We need the dark face of a toy robot. It must hide a circuit board by day, let two red lamps glow through, and pass the infrared of a handset.

It sits in an oval window in the head, 42.6 wide and 28.6 high, centred 116.2 above the floor. Those sizes hold 10 mm ahead of the head's seam; the window widens forward by 1 degree a side. The head's wall is 1.6 thick. Its outer surface is close to an ellipse at each height: half width and depth from the seam are 23.9 and 28 at height 102, 28.6 and 30 at 119, and 27.5 and 28.2 at 128. A bead 0.7 high surrounds the window.

The lamps' tips reach 21.2 ahead of the seam, 8.4 each side of the middle, at height 121. Children will poke it, and it must not push out or fall in. Quantity: 200,000 a year.

The optical job picks the material: smoked polycarbonate passes red and infrared, looks nearly black with the lamps off, and takes a poke without cracking. It is injection moulded in a polished tool.

The pane follows the head's own curve and stands 0.3 proud of it, so its edge still lies below the surrounding bead. It is 1.6 thick. Its edge runs back through the window as a 1.3 rim, with 0.3 to 0.6 a side for draft.

Behind the head's wall the rim spreads into a flange, also 1.3 thick, that lies 0.05 from the wall's inside. It reaches about 1.4 past the window above and below, and only slightly at the sides, where the head curves away. The visor goes in from behind and the flange is cemented, so a poke from outside loads the cement while a pull bears on the head itself. The hollow back leaves the lamps several millimetres free.

The model, in CadQuery:

```python
"""Visor. Y is the height above the floor, Z points forward from the head's seam, and X = 0 is the middle."""

import math
import cadquery as cq

WALL = 1.6
DRAFT = 1
RIB_DRAFT = 0.6
SLIP = 0.05
FAR = 45  # beyond any half shell
HEAD_ROWS = ((94.8, 12.5, 16.2, 11, 2), (95.6, 15.8, 21, 14, 2), (97.3, 19, 24.4, 17.3, 2), (102, 23.9, 28, 22.6, 2),
             (110, 27.5, 29.8, 27.8, 2), (119, 28.6, 30, 30, 2), (128, 27.5, 28.2, 28.5, 2), (135, 24.4, 24.7, 24.7, 2),
             (139.5, 20.6, 20.6, 20.6, 2), (141.3, 19, 18.4, 18.4, 2), (143.3, 18, 15.6, 15.6, 2.1), (145.2, 15.8, 12, 12, 2.2),
             (146.6, 12.2, 8.4, 8.4, 2.2), (147.6, 6, 4, 4, 2.1), (147.9, 1.5, 1, 1, 2))
HEAD_STATIONS = 36
VISOR_Z, VISOR_HALF_W, VISOR_HALF_H, VISOR_PROUD, VISOR_FLANGE, VISOR_WALL = 116.2, 21.3, 14.3, 0.3, 2, 1.3


def eased(rows, count):
    """Rows at even steps on curves that pass through the given ones without overshooting them."""
    steps = [math.hypot(b[0] - a[0], max(abs(v - u) for u, v in zip(a[1:3], b[1:3]))) for a, b in zip(rows, rows[1:])]
    rates = [[(v - u) / h for u, v in zip(a, b)] for a, b, h in zip(rows, rows[1:], steps)]
    slopes = [rates[0]]
    for a, b, g, h in zip(rates, rates[1:], steps, steps[1:]):
        slopes.append([3 * (g + h) * p * q / ((2 * h + g) * q + (h + 2 * g) * p) if p * q > 0 else 0 for p, q in zip(a, b)])
    slopes.append(rates[-1])
    out = []
    for i in range(count):
        s, k = i * sum(steps) / (count - 1), 0
        while k < len(steps) - 1 and s > steps[k]:
            s, k = s - steps[k], k + 1
        t, h = s / steps[k], steps[k]
        out.append([(1 + 2 * t) * (1 - t) ** 2 * a + t * (1 - t) ** 2 * h * p + t * t * (3 - 2 * t) * b + t * t * (t - 1) * h * q
                    for a, b, p, q in zip(rows[k], rows[k + 1], slopes[k], slopes[k + 1])])
    return out


def walled(rows, wall, count):
    """The rows of the surface that lies wall inside these (outside, if negative). They close at the top."""
    fine, out = eased(rows, 1500), []
    pick, reach = (min, -1) if wall > 0 else (max, 1)
    low, high = rows[0][0], rows[-1][0]
    for y, *_, n in eased(rows, count):
        y = low + (y - low) * (1 - wall / (high - low))
        near = [(r, reach * math.sqrt(max(wall**2 - (r[0] - y) ** 2, 0))) for r in fine if abs(r[0] - y) <= abs(wall) + 1e-6]
        half, depth = (pick(r[i] + d for r, d in near) for i in (1, 2))
        out.append((y, half, depth, n))
    return out


def station(y, half, depth, n, draft):
    """The section at height y: half to each side on the seam, which it leaves with draft.
    n: 2 an ellipse, 4 nearly square."""
    sunk = (math.tan(math.radians(draft)) * depth / half) ** (1 / (n - 1))
    half, high = half / (1 - sunk**n) ** (1 / n), depth / (1 - sunk)
    points = []
    for k in range(32):
        s, c = math.sin(k * math.pi / 16), -math.cos(k * math.pi / 16)
        r = (abs(s) ** n + abs(c) ** n) ** (-1 / n)
        points.append(cq.Vector(half * r * s, y, high * (r * c - sunk)))
    return cq.Wire.assembleEdges([cq.Edge.makeSpline(points, periodic=True, parameters=list(range(33)))])


def outline(points, inset=0, z=0):
    """The smooth anticlockwise outline through points (x, y), moved inward."""
    corners, spots = [cq.Vector(x, y, z) for x, y in points], []
    for k, p in enumerate(corners):
        a, b = (p - corners[k - 1]).normalized(), (corners[(k + 1) % len(corners)] - p).normalized()
        spots.append(p + cq.Vector(0, 0, 1).cross(a + b) * (inset / (1 + a.dot(b))))
    runs = [math.sqrt((q - p).Length) for p, q in zip(corners, corners[1:] + corners[:1])]
    parameters = [sum(runs[:k]) for k in range(len(runs) + 1)]
    return cq.Wire.assembleEdges([cq.Edge.makeSpline(spots, periodic=True, parameters=parameters)])


def prism(points, z0, z1, draft=DRAFT, inset=0):
    """The outline, true at z0, drawn to z1 and narrowing by the draft (widening, if that is negative)."""
    lean = abs(z1 - z0) * math.tan(math.radians(draft))
    return cq.Workplane(obj=cq.Solid.makeLoft([outline(points, inset, z0), outline(points, inset + lean, z1)], True))


def oval(y, half_w, half_h):
    return [(half_w * math.cos(k * math.pi / 6), y + half_h * math.sin(k * math.pi / 6)) for k in range(12)]


HEAD_FRONT = tuple((z, half, front, n) for z, half, front, _, n in HEAD_ROWS)
VISOR = oval(VISOR_Z, VISOR_HALF_W, VISOR_HALF_H)
VISOR_FOOT = 10  # the window's sizes hold this far in front of the seam


def skull(rows, wall):
    """The half body lofted upward through rows of (y, half width, depth, n), wall inside them."""
    body = cq.Solid.makeLoft([station(*r, 1.3 * DRAFT) for r in walled(rows, wall, HEAD_STATIONS)])
    front = cq.Workplane("XY").box(400, 400, 100, centered=(True, True, False))
    return cq.Workplane(obj=body).intersect(front)


def window(inset, draft):
    return prism(VISOR, VISOR_FOOT, FAR, draft, inset)


def visor_skin():
    # A raised panel with its front edge rounded
    panel = (
        skull(HEAD_FRONT, -VISOR_PROUD)
        .intersect(window(SLIP, RIB_DRAFT))
        .edges()
        .filter(lambda e: e.Center().z > VISOR_FOOT + 8)
        .fillet(0.3)
    )
    flange = oval(VISOR_Z, VISOR_HALF_W + VISOR_FLANGE / 3, VISOR_HALF_H + VISOR_FLANGE)
    return panel.union(skull(HEAD_FRONT, WALL + SLIP).intersect(prism(flange, VISOR_FOOT, FAR)))


def visor_hollow():
    recess = skull(HEAD_FRONT, WALL - VISOR_PROUD).intersect(window(VISOR_WALL, DRAFT))
    return skull(HEAD_FRONT, WALL + SLIP + VISOR_WALL).union(recess)


result = visor_skin().cut(visor_hollow())
```
